Two 6206 bearings stand 8 mm apart at the blade end of a saw spindle, in a housing bore of 62 mm, and a stationary ring must hold their outer rings apart while an end cap clamps them and a spring loads the spindle with 200 N along its axis. Between the inner rings turns a second ring, 8 mm wide and 38 mm in diameter, at 2520 rpm. Grease comes through a single 6 mm port in the housing wall, 4 mm from either bearing, and has to reach both of them whichever way round the ring is fitted; each machine has two spindles, and 60 rings are needed a year.

This ring sets how the two bearings share the load, and it also stands in the way of their grease. It is turned from C45 and ground to its 8 mm width together with the inner ring. If the two widths differed, clamping would either load the balls against each other or leave them slack.

The outside is 61.9 mm, a sliding fit in the 62 mm bore. The 53 mm bore leaves 7.5 mm all round the turning ring, and that space opens to both bearings.

A groove 4 mm wide, with its floor at 58 mm diameter, runs round the outside under the grease port. Four 3 mm holes lead from it to the inside. The grease can therefore enter at any angle, and the ring needs no mark or pin to line it up with the port. Chamfers of 0.5 mm help it into the bore.

CAD program (build123d, mm):

```python
"""Outer distance ring."""

from functools import cache
from build123d import *

BEARING_D = 62
RING_W = 8
RING_BORE, RING_D, RING_GROOVE_D, RING_GROOVE_W, RING_HOLE_D, RING_HOLES = 53, BEARING_D - 0.1, 58, 4, 3, 4
LEAD_IN = 0.5  # chamfer in the mouth of a bore
CUT = Mode.SUBTRACT


def outline(points, plane=Plane.XY):
    """A closed outline; a third number rounds that corner."""
    with BuildSketch(plane) as shape:
        Polygon(*[p[:2] for p in points], align=None)
        for u, v, radius in [p for p in points if len(p) == 3]:
            fillet(shape.vertices().sort_by_distance((u, v, 0))[0], radius)
    return shape.sketch


def pair(spacing):
    return -spacing / 2, spacing / 2


def turn(profile, mode=Mode.ADD):
    """Revolves corners (diameter, z) about Z."""
    revolve(outline([(p[0] / 2, *p[1:]) for p in profile], Plane.XZ), Axis.Z, mode=mode)


def chamfered(d, start, end, edge):
    """Corners of a cylinder with both ends chamfered; a negative edge widens the mouths of a bore."""
    corners = [(d - 2 * edge, start), (d, start + abs(edge)), (d, end - abs(edge)), (d - 2 * edge, end)]
    return corners if edge else corners[1:3]


def tube(bore, outside, length, edge=0.0, z=0.0, lead=0.0):
    """A ring on Z with its outer edges broken, and lead-ins to its bore."""
    turn([*chamfered(outside, z, z + length, edge), *reversed(chamfered(bore, z, z + length, -lead))])


@cache
def make_outer_distance_ring():
    """Its groove and holes lead the grease from the nipple to both nose bearings."""
    near, far = (RING_W / 2 + z for z in pair(RING_GROOVE_W))
    with BuildPart() as piece:
        tube(RING_BORE, RING_D, RING_W, 0.5, lead=LEAD_IN)
        turn([(RING_GROOVE_D, near), (RING_D, near), (RING_D, far), (RING_GROOVE_D, far)], CUT)
        with PolarLocations(RING_D / 2, RING_HOLES, 180 / RING_HOLES):
            with Locations(Pos(0, 0, RING_W / 2) * Rot(0, 90, 0)):
                Hole(RING_HOLE_D / 2, RING_D - RING_BORE)
    return piece.part


result = make_outer_distance_ring()
```
